Please design the end piece through which a gearbox turns the brush roller of a robot vacuum. The owner takes the roller out to clear hair, so the coupling must part by hand.

Datum: the end face of the roller's core, positive toward the gearbox; millimetres.
- The plastic core is 20 across, with a hexagonal bore 8 across flats. Blades and bristle strips slide in slots that reach from radius 6.6 to its surface, and must be kept from sliding out here.
- The gearbox has a square socket of 7.3, starting at 3.5. It is straight to 5.5, then narrows by 3° a side to its floor at 8.0. A fixed lip, which keeps the gearbox's bearing in, stands round the socket: its bore is 16, its outside 21.5, and its face lies at 2.5.
- To come out, the roller is shifted 5.3 away from the gearbox and lowered, often a little tilted.
- Anything round the axis must stay within a radius of 18.

The torque is 0.044 N m, and 0.27 N m in a jam. Hair winds toward this end. 50,000 a year.

One ABS moulding does three jobs. A hexagon 8.08 across flats and 7 long is pressed into the core and turns it. A flange 26 across and 1.8 thick closes the slots, so blades and bristles need no fixing of their own, and it stands as a wall between the hair and the gearbox.

A square peg of 7 drives the roller, with 0.3 of play in its socket. It is straight up to 5.5 and then tapers by 15° a side to its tip at 7.7. The taper helps it find the socket and lets it leave slightly tilted. A shift of 5.3 brings the tip back to 2.4, out of the socket and just 0.1 clear of the bearing's lip at 2.5, so the peg must not grow longer. In use the flange turns 0.7 from that lip.

Peg and hexagon are cored from the inner end, which leaves walls of about 1.4 to 1.9 and avoids sink marks. Taken as a tube 7 across with a bore of 3.6, the peg sees about 4.3 MPa at 0.27 N m, far below ABS's strength.

CAD program (OpenSCAD, mm):

```openscad
// Roller drive end.

$fn = 96;

DRAFT = 0.6;
eps = 0.01;

CORE_HEX = 8;
CORE_END = 71;
FLANGE_D = 26;
FLANGE_T = 1.8;
PEG = 7;
PEG_R = 1;
PEG_X = [76.5, 78.7];

crown = PEG_X[0] - CORE_END;
tip = PEG_X[1] - CORE_END;

// A hexagon, across_flats wide at z = 0, that narrows on the way down.
module hexagon(across_flats, depth, draft) {
    function corner(z) = (across_flats / 2 + z * tan(draft)) / cos(30);
    translate([0, 0, -depth])
        rotate([0, 0, 30])
            cylinder(r1 = corner(-depth), r2 = corner(eps), h = depth + eps, $fn = 6);
}

// A hole, d wide at z0, that narrows on the way up to z1.
module hole(d, z0, z1, draft = DRAFT) {
    translate([0, 0, z0 - eps])
        cylinder(r1 = d / 2 + eps * tan(draft),
                 r2 = d / 2 - (z1 - z0) * tan(draft),
                 h = z1 - z0 + eps);
}

// A flange with a hexagon that is pressed into the core, which lies below z = 0.
module roller_end() {
    cylinder(d = FLANGE_D, h = FLANGE_T);
    hexagon(CORE_HEX + 0.08, 7, 0.55);
}

// A square peg with rounded corners and a tapered tip.
module peg() {
    at = PEG / 2 - PEG_R;
    hull()
        for (x = [-at, at], y = [-at, at])
            translate([x, y, 0]) {
                cylinder(r = PEG_R, h = crown);
                translate([0, 0, crown])
                    cylinder(r1 = PEG_R, r2 = PEG_R - (tip - crown) * tan(15), h = tip - crown);
            }
}

difference() {
    union() {
        roller_end();
        peg();
    }
    hole(4.4, -7, 0);
    hole(3.6, 0, crown + 0.8);
}
```
